Link between a servo arm and the horn of the left control surface on a model plane. Datum: centre of the clamp on the servo arm; x outboard, y aft, z up, in mm.

- The clamp is a 6 mm barrel with a level 2.0 cross hole and a screw from above. It swivels on the arm. Neutral is set by sliding the rod through it.
- The horn's eye is at (43.4, 197.1, −11.4): a 2.05 hole, running sideways, in a plate 2 thick. Both its mouths are rounded to 0.9, so that a bent wire can pass through, stand askew and rock in it.
- The rod must hook into the eye without a separate fastener. Sideways slip in the eye must not move the surface.
- Force: 6 N in flight, up to 19 N push or pull when the servo stalls.
- Open air, damp grass.
- 150 a year.

Pushing is the worst case, because a long thin rod buckles. Over 202 mm, 1.8 mm steel wire holds π² × 193,000 × 0.515 / 202² = 24 N, against 19 N at stall. Wire of 1.5 mm would give way at 12 N. Stainless 304 stands damp grass without plating.

The wire is bent in three places. It runs level through the clamp, with 11 mm ahead of the clamp's centre for adjustment. At 14 mm behind, a slight set of 3.5° turns it down to the eye, so the clamp need not tilt.

At the horn a Z-bend hooks through the eye. Its crank is 5.2 mm between centrelines, which leaves 1.4 mm of side play round the 2 mm plate. The crank stands square to the rod, so this play does not move the surface. A 6 mm tail keeps it from slipping out.

The part in FreeCAD (millimetres):

```python
"""Left pushrod."""

import math
import FreeCAD as App
import Part
from FreeCAD import Vector

TAIL_Z = 5
SERVO_X, SERVO_Y, LUG_Z = 112, 176.5, 28.5
OUTPUT_OFFSET = 6
ARM_R = 15
ARM_TOP = 15.5
ARM_ANGLE = 14
STOPPER_PLAY = 0.2
STOPPER_HOLE_Z = 2.2
HORN_X = 170
EYE_Y = 364
EYE_H = 30  # the elevon turns 0.6 degrees for each of the servo
WIRE_D, WIRE_BEND_R, WIRE_NOSE, WIRE_SET, WIRE_CRANK, WIRE_TAIL = 1.8, 1.8, 11, 14, 5.2, 6


def sin(angle):
    return math.sin(math.radians(angle))


def cos(angle):
    return math.cos(math.radians(angle))


def tan(angle):
    return math.tan(math.radians(angle))


OUTPUT_Y = SERVO_Y - OUTPUT_OFFSET
STOPPER = Vector(SERVO_X + ARM_R * cos(ARM_ANGLE), OUTPUT_Y - ARM_R * sin(ARM_ANGLE), LUG_Z + ARM_TOP + STOPPER_PLAY)
EYE = Vector(HORN_X, EYE_Y, TAIL_Z + EYE_H)
ROD_RUN = Vector(EYE.x - STOPPER.x, EYE.y - STOPPER.y, 0)
ROD_ANGLE = math.degrees(math.atan2(ROD_RUN.x, ROD_RUN.y) - math.asin(WIRE_CRANK / 2 / ROD_RUN.Length))


def pushrod_corners(side):
    """From the rod's nose, level through the stopper, down to the horn and through its Z-bend; origin in the stopper.
    The crank is square to the rod, so that its side play in the eye doesn't move the elevon."""
    aft = Vector(sin(ROD_ANGLE), cos(ROD_ANGLE), 0)
    eye, crank = EYE - STOPPER - Vector(0, 0, STOPPER_HOLE_Z), Vector(aft.y, -aft.x, 0) * (WIRE_CRANK / 2)
    fall = (eye - crank - aft * WIRE_SET).normalize()
    corners = [aft * -WIRE_NOSE, aft * WIRE_SET, eye - crank, eye + crank, eye + crank + fall * WIRE_TAIL]
    return [Vector(side * p.x, p.y, p.z) for p in corners]


def bends_of(corners, radius):
    """Start, middle and end of the arc that rounds each inner corner."""
    bends = []
    for before, corner, after in zip(corners, corners[1:], corners[2:]):
        into, out = (corner - before).normalize(), (after - corner).normalize()
        half = math.degrees(into.getAngle(out)) / 2
        middle = corner + (out - into).normalize() * (radius / cos(half) - radius)
        bends.append([corner - into * (radius * tan(half)), middle, corner + out * (radius * tan(half))])
    return bends


side = 1

corners = pushrod_corners(side)
edges = []
last = corners[0]
for start, middle, end in bends_of(corners, WIRE_BEND_R):
    edges.append(Part.LineSegment(last, start).toShape())
    edges.append(Part.Arc(start, middle, end).toShape())
    last = end
edges.append(Part.LineSegment(last, corners[-1]).toShape())
path = Part.Wire(edges)

profile = Part.Wire([Part.Circle(corners[0], corners[1] - corners[0], WIRE_D / 2).toShape()])
rod = path.makePipeShell([profile], True, False)

result = rod
Part.show(result)
```
